- Closes the socket of a small plastic tube fitting. It clamps a toothed steel ring and guides a sliding release sleeve.
- Datum: the end plane of the plastic barrel; outward is positive.
- Barrel: 10.3 mm outside at its finished end, bore 8.8 to 8.9 mm. After the collar is in, the last 0.9 mm is closed hot to 8.1 mm diameter, and its end face formed flat at 0.
- Steel ring: top face at −4.82, rim 8.1 to 8.7 mm across, teeth bending down from 7.6 mm.
- Sleeve: stem 6.1 to 6.2 mm. Two springy catches, 7.0 mm across, enter from outside and then rest under a shoulder at −2.8. They travel 0.8 mm inward. The sleeve's 7.8 mm hub must be stopped at +0.7.
- Loads: 63 N outward from the ring, 100 N inward from a thumb, 40 N outward on the catches.
- Visible, handled, 0 to 60 °C; 1,000,000 a year.

There is little room between the sleeve and the barrel, so the wall comes down to about 0.6 mm at the inner end and has to hold its shape for years. Zinc does that, and die casting gives the whole form in one shot, where turning would cost machine time a million times over. Nickel plating finishes the visible rim.

The shank tapers from 8.7 to 8.6 mm and slides in without stretching the barrel. Its lower end presses on the steel ring. Above it the 8.1 mm neck receives the closed mouth, and the 0.3 mm shoulder below the neck carries the 63 N at about 8 MPa. The flange, 9.9 mm across and 0.7 thick, stays inside the barrel's outline and stops the hub.

Inside, the bore is 6.3 mm at the catch shoulder and widens both ways from there: outward with 2° of draft and a chamfer that squeezes the catches in, inward as a 7.2 mm recess where they spring out. Two cores meet at that shoulder, and two side slides form the neck.

CAD program (CadQuery, mm):

```python
"""Collar. The flange's back is z = 0; the body's mouth is staked into the neck under it."""

from math import radians, tan
import cadquery as cq

DRAFT = 0.6
LEAD_IN = 0.15
MOUTH = 13.3
SEAL_SEAT = 3.2
GLAND_L = 2.3
SOCKET_D = 8.8
STAKE_D, STAKE_L = 8.1, 0.9  # the mouth is closed hot into the collar's neck and up against its flange
RING_H = 2.9
STRIP = 0.08
FLANGE_D, FLANGE_H, FLANGE_EDGE = 9.9, 0.7, 0.2
SHANK_D, SHANK_END_D = SOCKET_D - 0.1, SOCKET_D - 0.2
COLLAR_BORE_D, RECESS_D, CORE_DRAFT = 6.3, 7.2, 2
CATCH_AT = 10.5  # the shoulder that keeps the sleeve in
RING_AT = SEAL_SEAT + GLAND_L
GRAB_AT = RING_AT + RING_H
SHANK_L = MOUTH - (GRAB_AT + STRIP)


def taper(length, angle=DRAFT):
    """What a radius gains over this length."""
    return length * tan(radians(angle))


def collar_bore():
    """The collar's inside as (radius, z), from its face down."""
    catch = CATCH_AT - MOUTH
    mouth = COLLAR_BORE_D / 2 + taper(FLANGE_H - LEAD_IN - catch, CORE_DRAFT)
    return [(mouth + LEAD_IN, FLANGE_H), (mouth, FLANGE_H - LEAD_IN), (COLLAR_BORE_D / 2, catch),
            (RECESS_D / 2, catch), (RECESS_D / 2 + taper(SHANK_L + catch, CORE_DRAFT), -SHANK_L)]


collar = (
    cq.Workplane("XZ")
    .polyline([*collar_bore(), (SHANK_END_D / 2, -SHANK_L), (SHANK_D / 2, -STAKE_L), (STAKE_D / 2, -STAKE_L), (STAKE_D / 2, 0),
               (FLANGE_D / 2, 0), (FLANGE_D / 2 - taper(FLANGE_H, CORE_DRAFT), FLANGE_H)])
    .close()
    .revolve(360, (0, 0, 0), (0, 1, 0))
    .faces(">Z")
    .edges(cq.selectors.RadiusNthSelector(-1))
    .fillet(FLANGE_EDGE)
)

result = collar
```
